Three of these go on an air chuck and hold a yarn cone by spreading inside its card tube. The chuck's three jaws are 120° apart, 10 mm wide, and each has M4 threads, 10 mm deep, at 21.2 and 32.8 mm from the axis. Heights are from the jaws' face.

The tube's nose stops at 62 mm. Its bore is 28 mm there and widens inward by 5°57' a side. A jaw moves 5 mm in from the gripping position to let the fingers enter, and has 1 mm of reserve outward. It pushes with 200 N, taken at 89 mm height. The heaviest cone is 6 kg, and the arm swings it fast, so the card must not slip. Thousands of cones a day, dry lint. We need 2,400 fingers a year.

Everything must pass a 28 mm hole when shut and fill a wider bore when open. The finger is a flat piece 10 mm thick, milled from 42CrMo4 bar, whose profile does all the work.

Its outer edge follows the tube's taper, so the cone hangs on a flare. Nine rounded teeth at 4.75 mm pitch spread the force over 38 mm and bite 0.15 mm into the card. Shut, the widest tooth reaches 13.5 mm from the axis, half a millimetre inside the nose. The inner edge is 8.2 mm out; moved in by 5 mm, three fingers of this width just miss each other. The end, at 116 mm, tapers to a nose of about 14 mm that finds the hole.

The neck is 5.8 mm deep above the screws: 200 N × 57.5 mm over 56 mm³ is 205 MPa, which suits this steel.

The foot has two steps, 10 and 28 mm high, one for each M4 screw, so the metal thickens toward the neck.

The model, in CadQuery:

```python
"""Finger, as it stands when gripping: x runs outward from the chuck's axis, z from the arm's tool flange, so the jaws' face is at z = 124."""

import math
import cadquery as cq

CLEAR = {3: 3.4, 4: 4.5, 5: 5.5, 6: 6.6, 8: 9, 10: 11, 16: 18}


def polar(r, angle, centre=(0, 0)):
    return centre[0] + r * math.cos(math.radians(angle)), centre[1] + r * math.sin(math.radians(angle))


JAW_END = 124
JAW_W = 10
CORE_NOSE = 186
CORE_BORE = 28
CORE_TAPER = 5.95
FINGER_END = 240
FINGER_INSIDE = 8.2
FINGER_TEETH, TOOTH_PITCH, TOOTH_BITE, TOOTH_TIP, TOOTH_GULLET = 9, 4.75, 0.15, 0.3, 3.5


def finger_edge(z):
    return math.sqrt((CORE_BORE / 2 + (z - CORE_NOSE) * math.tan(math.radians(CORE_TAPER))) ** 2 - (JAW_W / 2) ** 2)


def finger_tooth(k):
    """A gullet, and the crest after it."""
    crest = CORE_NOSE + 1 + k * TOOTH_PITCH
    gullet = crest - TOOTH_PITCH / 2
    return [(finger_edge(gullet) + TOOTH_BITE + 3, gullet, -TOOTH_GULLET), (finger_edge(crest) + TOOTH_BITE - TOOTH_TIP, crest, TOOTH_TIP)]


FINGER_STEPS = (JAW_END + 10, JAW_END + 28)
FINGER = [(36, JAW_END + 1, 1), (36, FINGER_STEPS[0] - 1, 1), (29, FINGER_STEPS[0] + 3.5, -3.5), (24.4, FINGER_STEPS[1] - 1, 1), (17.5, FINGER_STEPS[1] + 3.5, -3.5),
          *[circle for k in range(FINGER_TEETH) for circle in finger_tooth(k)], (FINGER_INSIDE + 1, FINGER_END - 1, 1), (FINGER_INSIDE + 1, JAW_END + 1, 1)]
JAW_SPOTS = [(32.8, 0), (21.2, 0)]


def tangents(outline):
    """For each circle of an outline: where the line arrives, the middle of the arc, and where the next line leaves."""
    normals = []
    for (u0, v0, r0), (u1, v1, r1) in zip(outline, outline[1:] + outline[:1]):
        normals.append(math.degrees(math.atan2(v1 - v0, u1 - u0) - math.acos((r0 - r1) / math.hypot(u1 - u0, v1 - v0))))
    arcs = []
    for (u, v, r), a, b in zip(outline, normals[-1:] + normals, normals):
        sweep = (b - a) % 360 if r > 0 else -((a - b) % 360)
        arcs.append([polar(r, a + sweep * f, (u, v)) for f in (0, 0.5, 1)])
    return arcs


def sketch_of(outline, plane="XY"):
    arcs = tangents(outline)
    sketch = cq.Workplane(plane).moveTo(*arcs[-1][2])
    for start, middle, end in arcs:
        sketch = sketch.lineTo(*start).threePointArc(middle, end)
    return sketch.close()


finger = sketch_of(FINGER, "XZ").extrude(JAW_W / 2, both=True)
for spot, step in zip(JAW_SPOTS, FINGER_STEPS):
    jaw_screw = cq.Workplane("XY", origin=(*spot, step)).circle(CLEAR[4] / 2).extrude(-(step - JAW_END + 1))
    finger = finger.cut(jaw_screw)

result = finger
```
